This sleeve carries an aluminium pump rotor on its steel shaft and keeps it central at 60,000 rpm, cold or 100 K warmer. Heights start at the top of the upper bearing's inner ring.

- **Bearing:** the inner ring may be touched between 12 and 15 mm diameter only.
- **Shaft:** 12.002 mm up to 5.5 mm, then slightly thinner.
- **Rotor:** must sit at 6 mm. A pilot of 20.015 mm points down from its hub, whose underside is at 10.5 mm. Round it is a 38 mm hollow.
- **Bearing carrier:** fixed, with a 19 mm opening from 0.5 mm to its top at 3.5 mm. The top face is 32 mm across.

A nut clamps rotor, sleeve and bearing with about 7.5 kN. When the lower bearing is taken out, the spindle drops. The sleeve must then catch it on the carrier before the blades use up the 1.1 mm of room below them. Quantity: 1,000 a year.

An aluminium pilot inside a steel socket tightens as it warms, because aluminium grows more. That sets the layout: a 20 mm socket, 4 mm deep with a 2 mm wall, which the pilot enters with 0.015 mm interference.

The sleeve itself must stay tight on the shaft, so it is steel too. In aluminium its 12 mm bore would open by 12 × 12.8 × 10⁻⁶ × 100 = 0.015 mm more than the shaft, against 0.002 mm of tightness.

The lower end touches the inner ring from 12 to 15 mm. That is the smallest section, and it carries 7,500/64 = 117 MPa, which hardened 17-4PH bears easily. Above it the sleeve widens to 18 mm and passes the carrier with 0.5 mm per side.

A 24 mm collar hangs 0.5 mm over the carrier's top. It lands there when the lower bearing is out, with 0.6 mm of the blades' room left.

The sleeve is turned, hardened and ground. The 6 mm from bearing to socket floor sets the rotor's height.

The model, in OpenSCAD:

```openscad
// Thrust sleeve. Centres the rotor by its pilot and carries it on the upper inner ring.
// With the lower bearing out it rests on the carrier, and the blades stay free.

$fn = 96;

UPPER_BEARING_Z = 132;
HUB_Z = 144;
HIGH_BORE = 12;
HIGH_WIDTH = 6;
HIGH_SHOULDER = 15;
PILOT_R = 10;
SLEEVE_R = 9;
ROOF_R = 12;
ROOF_T = 2;
RIM_H = 4;
SLEEVE_Z = UPPER_BEARING_Z + HIGH_WIDTH;
SLEEVE_H = HUB_Z - SLEEVE_Z;
SLEEVE_OUT = [
    [HIGH_SHOULDER / 2, 0],
    [SLEEVE_R, 1.5],
    [SLEEVE_R, SLEEVE_H - ROOF_T],
    [ROOF_R, SLEEVE_H - ROOF_T],
    [ROOF_R, SLEEVE_H + RIM_H]
];
SLEEVE_IN = [
    [HIGH_BORE / 2, 0],
    [HIGH_BORE / 2, SLEEVE_H],
    [PILOT_R, SLEEVE_H],
    [PILOT_R, SLEEVE_H + RIM_H]
];

module body(outside, inside) {
    rotate_extrude()
        polygon(concat(outside, [for (i = [len(inside) - 1 : -1 : 0]) inside[i]]));
}

body(SLEEVE_OUT, SLEEVE_IN);
```
